- Carries every group of a 1.25 kg indoor rover; 10 a year.
- Datum: x from the centre line, positive to the rover's left, y aft from the cover's front edge.
- M3 screws pass through for cover (±67, 48), (±28, 174.5); nose (±37, −22.2), (±63, −3); bumper (±58.5, 15.5), (±68, 9.5); motor brackets (±29 and ±43, 120.5 and 152.5).
- M3 screws with no room to hold a nut: caster (±15, −24 and −2), battery strap (±44, 86.3), guard (±19.5, 163).
- Computer: M2.5 studs at x −39 and 19, y 4 and 53; 5 W, cooled from below.
- Pegs of 2.8: (±28, −13), (±26, 86.3).
- Grommets for 8 mm holes: (±46, −1), (±7.5, 175). Leads of the rear pair carry plugs too big for the hole.
- Tyres: x 54 to 79, radius 34 about y 136.5.
- Shells outside: front R94.2 about y 54.5, width 159, tail R84 about y 103.5.
- Load: 50 N at y 86, supports at y −13 and 136.5.

A flat part with 45 openings and ten made a year suits laser cutting. I take 5052-H32, 3 mm thick. The 50 N load bends it with 50 x 50 x 99 / 149.5 = 1.7 N m, about 8 MPa across the holes at the strap. The thickness serves the threads more: the computer's studs screw straight into the plate with nearly seven turns.

Where no nut can be held, 4.2 mm holes take clinch nuts. These and the tapped holes are drilled in a jig and masked when the plate is painted black.

The outline stays inside the shells, 154 mm wide, and narrows to 102 beside the wheels, which leaves 3 mm to each tyre. The two rear grommet holes open to the tail edge through throats 5 mm wide, so a lead slides in sideways with its plugs on. Five slots of 4 x 32 let air up under the computer.

CAD program (build123d, mm):

```python
"""Chassis plate."""

import math
from build123d import *

M3_CLEAR = 3.4
CLINCH_HOLE = 4.2
PLAY = 0.25
AXLE_Y = 136.5
FOOT_BOLTS_X, FOOT_BOLTS_Y = (29, 43), (AXLE_Y - 16, AXLE_Y + 16)
GUARD_SCREW = (19.5, 163)
DECK_T = 3
DECK_HALF, DECK_WAIST, DECK_STEP_Y = 77, 51, 100.5
GROMMET_HOLE = 8
GROMMET_THROAT = 5  # lets a motor's lead in from the tail with both its plugs on
SWITCH_GROMMET, MOTOR_GROMMET = (46, -1), (7.5, 175)
INTAKE_SLOTS, INTAKE_PITCH, INTAKE = 5, 8, (4, 32)  # air for the computer
WALL = 2
HALF, SKIRT_Z, ROOF_Z = 79.5, 48, 88
SHOULDER, FLANK_FOOT, KNEE = (58.5, 80.7), (63.2, 60.6), (75.7, 55.5)
SECTION = [(0, ROOF_Z), (30.3, ROOF_Z), SHOULDER, FLANK_FOOT, (67.8, 58.2), KNEE, (HALF, SKIRT_Z)]
FLANK_END, TAIL_Y, TAIL_R = 170, 103.5, 84
COVER_SCREWS = [(s * x, y) for x, y in ((67, 48), (28, 174.5)) for s in (1, -1)]
NOSE_Y = 54.5
NOSE_RIM_Z = 48.4
NOSE_LAP = 1.9
POD_TOP = 85.75
NOSE_SCREWS = [(s * x, y) for x, y in ((37, -22.2), (63, -3)) for s in (1, -1)]
ARM_SCREWS = [(58.5, 15.5), (68, 9.5)]
CASTER_Y = -13
CASTER_HOLES = (30, 22)
BEAM_PEGS = 28
CASTER_BOLTS = [(i * CASTER_HOLES[0] / 2, CASTER_Y + k * CASTER_HOLES[1] / 2) for i in (1, -1) for k in (1, -1)]
PACK_Y = 86.3
CRADLE_PEGS = 26
STRAP_SCREW = 44
COMPUTER_Y = 28.5
STANDOFF_M = 2.5
COMPUTER_HOLES = [(x, y) for x in (-39, 19) for y in (-24.5, 24.5)]  # the Raspberry Pi's 58 x 49
COMPUTER_POSTS = [(x, y + COMPUTER_Y) for x, y in COMPUTER_HOLES]
SIDES = (1, -1)


def inset(line, t, foot):
    """An outline that runs from the middle outward and down, moved inward by t and ended at the height foot."""
    ways = [(Vector(b) - Vector(a)).normalized() for a, b in zip(line, line[1:])]
    inward = [Vector(w.Y, -w.X) for w in ways]
    corners = [Vector(p) + (m + n) * (t / (1 + m.dot(n))) for p, m, n in zip(line[1:], inward, inward[1:])]
    end = corners[-1] + ways[-1] * ((foot - corners[-1].Y) / ways[-1].Y)
    return [(0, line[0][1] - t), *((p.X, p.Y) for p in corners), (end.X, foot)]


def near(items, *points):
    """The edge or vertex nearest to each point."""
    return [min(items, key=lambda item: (item.center() - Vector(p)).length) for p in points]


NOSE_PROFILE = [(0, POD_TOP), *((math.hypot(x, NOSE_Y), z) for x, z in inset(SECTION, WALL + PLAY, NOSE_RIM_Z)[1:])]
DECK_FRONT_R = round(NOSE_PROFILE[-1][0] - NOSE_LAP, 1)
GUARD_SCREWS = [(s * GUARD_SCREW[0], GUARD_SCREW[1]) for s in SIDES]
STRAP_SCREWS = [(s * STRAP_SCREW, PACK_Y) for s in SIDES]


def deck_outline(grow=0.0):
    with BuildSketch() as outline:
        with Locations((0, NOSE_Y)):
            Circle(DECK_FRONT_R + grow)
        with Locations((0, NOSE_Y)):
            Rectangle(2 * HALF + 40, 200, align=(Align.CENTER, Align.MIN), mode=Mode.SUBTRACT)
        with Locations((0, NOSE_Y)):
            Rectangle(2 * HALF, TAIL_Y - NOSE_Y, align=(Align.CENTER, Align.MIN))
        with Locations((0, TAIL_Y)):
            Circle(TAIL_R - WALL - PLAY + grow)
        Rectangle(2 * (DECK_HALF + grow), 500, mode=Mode.INTERSECT)
        with Locations(*[(s * (DECK_WAIST + grow + 25), DECK_STEP_Y + grow + 50) for s in SIDES]):
            RectangleRounded(50, 100, 1, mode=Mode.SUBTRACT)  # room for the wheels
        fillet(near(outline.vertices(), *[(s * x, y) for s in SIDES for x, y in ((DECK_HALF, DECK_STEP_Y), (DECK_WAIST, FLANK_END))]), 2)
    return outline.sketch


DECK_SCREWS = [*COVER_SCREWS, *NOSE_SCREWS, *[(s * x, y) for s in SIDES for x, y in ARM_SCREWS],
               *[(s * x, y) for s in SIDES for x in FOOT_BOLTS_X for y in FOOT_BOLTS_Y]]
DECK_PEGS = [(s * x, y) for x, y in ((BEAM_PEGS, CASTER_Y), (CRADLE_PEGS, PACK_Y)) for s in SIDES]
CLINCH_NUTS = [*STRAP_SCREWS, *CASTER_BOLTS, *GUARD_SCREWS]
GROMMETS = [(s * x, y) for x, y in (SWITCH_GROMMET, MOTOR_GROMMET) for s in SIDES]

outline = deck_outline()
with BuildPart() as plate:
    with BuildSketch() as flat:
        add(outline)
        with Locations(*DECK_SCREWS, *DECK_PEGS):
            Circle(M3_CLEAR / 2, mode=Mode.SUBTRACT)
        with Locations(*COMPUTER_POSTS):
            Circle(STANDOFF_M / 2, mode=Mode.SUBTRACT)  # tapped
        with Locations(*CLINCH_NUTS):
            Circle(CLINCH_HOLE / 2, mode=Mode.SUBTRACT)
        with Locations(*GROMMETS):
            Circle(GROMMET_HOLE / 2, mode=Mode.SUBTRACT)
        with Locations(*GROMMETS[2:]):
            Rectangle(GROMMET_THROAT, 20, align=(Align.CENTER, Align.MIN), mode=Mode.SUBTRACT)
        throats = [(x + s * GROMMET_THROAT / 2, y + along) for x, y in GROMMETS[2:] for s in SIDES for along in (3, 10)]
        fillet(near(flat.vertices(), *throats), 1)
        with Locations((0, COMPUTER_Y)), GridLocations(INTAKE_PITCH, 0, INTAKE_SLOTS, 1):
            SlotOverall(INTAKE[1], INTAKE[0], rotation=90, mode=Mode.SUBTRACT)
    extrude(amount=DECK_T)

result = plate.part
```
